Two folding arms of a quadcopter are gripped between a body plate and this part; 600 are needed a year. Measured from the aircraft's mid-line and centre, it locates on two 6 mm journals at (±32.5, 59) and carries three spacers with 4.5 mm spigots at (±21.5, 44.5) and (0, 70.5). The spacers hold it 8.1 mm from the body plate, and the posts' 8 mm shoulders stand 11.6 mm from that plate. An M5 stud passes 16 mm out from each journal along the arm, which points 36.7° from x toward the end of the aircraft. Disc springs 10 mm across press there with 280 N. Each arm lifts 40 N at 203 mm from its journal, toward this part at one end of the aircraft, and may bear on it up to 33 mm out. The outer two spacers also stop the arms' swing. Cables pass through the middle.

The spacers and post shoulders leave 11.6 - 8.1 = 3.5 mm, and that is the plate's thickness. If an arm bears at 33 mm and at its root 13 mm behind the journal, its lift presses the outer edge with 40 x 216 / 46 = 188 N. I therefore use 7075-T6 and carry the ears out to the full 33 mm.

Journal and spigot holes decide where the arms stand, so they are drilled and reamed in the same set-up as the outline. Spigot holes are 4.5 mm for a light press, with a small countersink to lead the spigot in.

Pockets face the arms and leave a 0.8 mm skin. Wide lands stay under the arm, round the stud and between each journal and its stop spacer, where the load passes. The far face remains flat for the springs. A window in the middle takes out idle metal and lets the cables through.

The part in FreeCAD (millimetres):

```python
"""Clamp plate. Its pockets face the arms."""

import math
import FreeCAD as App
import Part
from FreeCAD import Vector

MOTOR_X, MOTOR_Y = 195, 180  # half of the motor rectangle
PIVOT_X, PIVOT_Y = 32.5, 59  # fold axes
ARM_ANGLE = math.degrees(math.atan2(MOTOR_Y - PIVOT_Y, MOTOR_X - PIVOT_X))
PLATE_T = 3.5
WAIST = 26  # half width of the plates between the arms
POCKET_R = 2.2
SKIN = 0.8
RIM = 1.2
LEAD_IN = 0.4
M5_CLEAR = 5.2
SPACERS = [(21.5, 44.5), (-21.5, 44.5), (0, 70.5)]  # rear clamp plate; the outer two stop the arms, open and folded
SPIGOT_D = 4.5
EAR_R, EAR_IN, EAR_OUT, EAR_Y = 33, -15.5, 11.5, 76
JOURNAL_D = 6
STUD_S = 16


def polar(r, angle):
    return r * math.cos(math.radians(angle)), r * math.sin(math.radians(angle))


def on_arm(s, t):
    """A point of the rear left arm's plan, in the plan of the body."""
    (a, b), (c, d) = polar(s, ARM_ANGLE), polar(t, ARM_ANGLE + 90)
    return PIVOT_X + a + c, PIVOT_Y + b + d


def both(points):
    """The points and their mirror images across the middle of the aircraft."""
    return [(side * p[0], *p[1:]) for p in points for side in (1, -1)]


def whole(half):
    """A half outline, closed by its mirror image."""
    return list(half) + [(-p[0], *p[1:]) for p in reversed(half) if p[0]]


def outline(corners):
    """A flat face through corners (x, y), or (x, y, radius) where one is rounded."""
    spots, runs = [Vector(c[0], c[1], 0) for c in corners], []
    for k, c in enumerate(corners):
        here = spots[k]
        back = (spots[k - 1] - here).normalize()
        ahead = (spots[(k + 1) % len(spots)] - here).normalize()
        half = back.getAngle(ahead) / 2
        if len(c) > 2 and c[2]:
            run = c[2] / math.tan(half)
            middle = (back + ahead).normalize() * (c[2] / math.sin(half) - c[2])
            runs.append((here + back * run, here + middle, here + ahead * run))
        else:
            runs.append((here,))
    edges = []
    for run, following in zip(runs, runs[1:] + runs[:1]):
        if len(run) > 1:
            edges.append(Part.Arc(*run).toShape())
        edges.append(Part.LineSegment(run[-1], following[0]).toShape())
    return Part.Face(Part.Wire(edges))


def strip(a, b, width):
    """A flat bar with round ends, from centre to centre."""
    a, b = Vector(a[0], a[1], 0), Vector(b[0], b[1], 0)
    along = (b - a).normalize() * (width / 2)
    across = Vector(-along.y, along.x, 0)
    return Part.Face(Part.Wire([
        Part.LineSegment(a - across, b - across).toShape(),
        Part.Arc(b - across, b + along, b + across).toShape(),
        Part.LineSegment(b + across, a + across).toShape(),
        Part.Arc(a + across, a - along, a - across).toShape(),
    ]))


def disc(x, y, d):
    """A round face whose seam points along y, where the ribs cover it."""
    face = Part.Face(Part.Wire([Part.makeCircle(d / 2, Vector(x, y, 0))]))
    return face.rotated(Vector(x, y, 0), Vector(0, 0, 1), 90)


def pockets(area, rim, lands, ribs):
    """What a cutter clears of an area, inside its rim and round lands (x, y, diameter) and ribs (from, to, width)."""
    kept = [disc(x, y, d + 2 * POCKET_R) for x, y, d in lands]
    kept += [strip(a, b, width + 2 * POCKET_R) for a, b, width in ribs]
    centres = area.makeOffset2D(-rim - POCKET_R)
    for shape in kept:
        centres = centres.cut(shape)
    return [face.makeOffset2D(POCKET_R) for face in centres.Faces if face.Area > 4]


EAR_START = (WAIST - on_arm(0, EAR_IN)[0]) / math.cos(math.radians(ARM_ANGLE))
EAR_END = (EAR_Y - 1 - on_arm(0, EAR_OUT)[1]) / math.sin(math.radians(ARM_ANGLE))
EAR = [(*on_arm(EAR_START, EAR_IN), 4), on_arm(math.sqrt(EAR_R ** 2 - EAR_IN ** 2), EAR_IN), on_arm(math.sqrt(EAR_R ** 2 - EAR_OUT ** 2), EAR_OUT), (*on_arm(EAR_END, EAR_OUT), 4)]


def ears():
    """Both ears' rounded ends."""
    ends = []
    for side in (1, -1):
        a, tip, b = (Vector(side * x, y, 0) for x, y in (EAR[1], on_arm(EAR_R, 0), EAR[2]))
        ends.append(Part.Face(Part.Wire([Part.Arc(a, tip, b).toShape(), Part.LineSegment(b, a).toShape()])))
    return ends


PIVOTS, STUDS = both([(PIVOT_X, PIVOT_Y)]), both([on_arm(STUD_S, 0)])
CLAMP_HOLES = [(PIVOTS, JOURNAL_D), (STUDS, M5_CLEAR), (SPACERS, SPIGOT_D)]
CLAMP_SUNK = [(SPACERS, SPIGOT_D, SPIGOT_D + LEAD_IN)]
CLAMP_WINDOW = whole([(14, 41.5, 3), (21, 53, 3), (20, 64.5, 3)])
CLAMP_HALF = [(17, 38, 6), (*EAR[0][:2], 2)] + EAR[1:] + [(26, EAR_Y)]
EAR_RIBS = [(on_arm(3, 0), on_arm(EAR_R, 0), 23), (on_arm(-9, 0), on_arm(0, 0), 10), (on_arm(0, 0), SPACERS[0], 6)]
CLAMP_RIBS = [*EAR_RIBS, ((0, 66), (PIVOT_X, 66), 3), ((0, 40), SPACERS[0], 4), ((0, 70.5), (0, 76), 3), ((0, 53), (12, 53), 22)]


def plate_pockets(half, ribs, holes):
    """Every hole keeps a land."""
    lands = [(x, y, d + 1.6 + 0.6) for places, d in holes for x, y in places]
    return pockets(outline(whole(half)), RIM, lands, ribs + [(*both([a])[1:], *both([b])[1:], w) for a, b, w in ribs])


up = Vector(0, 0, PLATE_T)
piece = outline(whole(CLAMP_HALF)).extrude(up)
piece = piece.fuse([end.extrude(up) for end in ears()]).removeSplitter()

tips = [Vector(side * x, y, PLATE_T / 2) for x, y in EAR[1:3] for side in (1, -1)]
corners = [e for e in piece.Edges if any(e.CenterOfMass.distanceToPoint(tip) < 0.01 for tip in tips)]
piece = piece.makeFillet(2, corners)

piece = piece.cut(outline(CLAMP_WINDOW).extrude(up))
piece = piece.cut([Part.makeCylinder(d / 2, PLATE_T, Vector(x, y, 0)) for places, d in CLAMP_HOLES for x, y in places])

cavities = [face.extrude(Vector(0, 0, PLATE_T - SKIN)) for face in plate_pockets(CLAMP_HALF, CLAMP_RIBS, CLAMP_HOLES)]
cavities += [Part.makeCone(sink / 2, d / 2, (sink - d) / 2, Vector(x, y, 0)) for places, d, sink in CLAMP_SUNK for x, y in places]
piece = piece.cut(cavities)

result = piece.removeSplitter()
Part.show(result)
```
